This is the fixed rubbing face of a spring-applied motor brake, and it also ties the brake together as a unit. Its front lies flat on an aluminium shield, inside a 130.1 mm pilot bore 2.5 mm deep. On its rear a lined disc, rubbing between 70 and 100 mm diameter, is pressed with 1,530 N; the brake holds 45 N m, half of it on this face. Through the middle passes a turning hub of 52 mm. On a 56.5 mm radius stand six spacers, 9.8 mm across: those at 0, 120 and 240 degrees pass M6 screws into the shield, and those at 60, 180 and 300 degrees pass M5 screws that come from this side. A 4 mm dowel stands in the shield at (0, -57). The disc should start no more than 5 mm from the shield. Dry, dusty, up to 115 C; 3,000 yearly.

Flatness and a hard surface are what the lining needs. The plate is laser cut from S235, drilled, case hardened, then ground on both faces and the rim. Grinding last removes the distortion of hardening.

It is 4.5 mm thick, since the shield backs it. The rim is 130 mm, which centres it in the pilot with 0.05 mm all round. The 68 mm bore lies just inside the lining's inner edge, so the whole lining is supported, and it clears the hub by 8 mm.

The M5 screws must not stand out against the shield, so their holes are countersunk on the front, 11.2 mm across. The M6 holes are plain, 6.6 mm. The three M6 screws pass the 45 N m to the shield, about 265 N each at 56.5 mm.

The dowel's hole is 4.2 mm. It only clocks the plate and leaves the centring to the pilot.

CAD program (OpenSCAD, mm):

```openscad
// Counter plate.

$fn = 192;

DOWEL_D = 4;
SUNK_HOLE_D = 5.5;  // ISO 10642 M5
SUNK_HEAD_D = 11.2;
BRAKE_DOWEL_AT = [0, -57];
BRAKE_D = 130;
BRAKE_PITCH_R = 56.5;
BRAKE_SCREWS = 3;
COUNTER_T = 4.5;
COUNTER_BORE = 68;
BRAKE_HOLE_D = 6.6;
eps = 0.01;

function polar(r, angle) = [r * cos(angle), r * sin(angle)];

BRAKE_POSTS = [for (k = [0 : BRAKE_SCREWS - 1]) polar(BRAKE_PITCH_R, k * 360 / BRAKE_SCREWS)];  // these screws hold the brake on the shield
UNIT_POSTS = [for (p = BRAKE_POSTS) -p];  // and these hold it together as a unit

module hole(d) {
    translate([0, 0, -eps])
        cylinder(h = COUNTER_T + 2 * eps, d = d);
}

// A 90 degree countersink, open at z = 0.
module sunk_hole() {
    hole(SUNK_HOLE_D);
    translate([0, 0, -eps])
        cylinder(h = SUNK_HEAD_D / 2 + eps, r1 = SUNK_HEAD_D / 2 + eps, r2 = 0);
}

difference() {
    cylinder(h = COUNTER_T, d = BRAKE_D);
    hole(COUNTER_BORE);
    for (p = BRAKE_POSTS)
        translate(p) hole(BRAKE_HOLE_D);
    translate(BRAKE_DOWEL_AT) hole(DOWEL_D + 0.2);
    for (p = UNIT_POSTS)
        translate(p) sunk_hole();
}
```
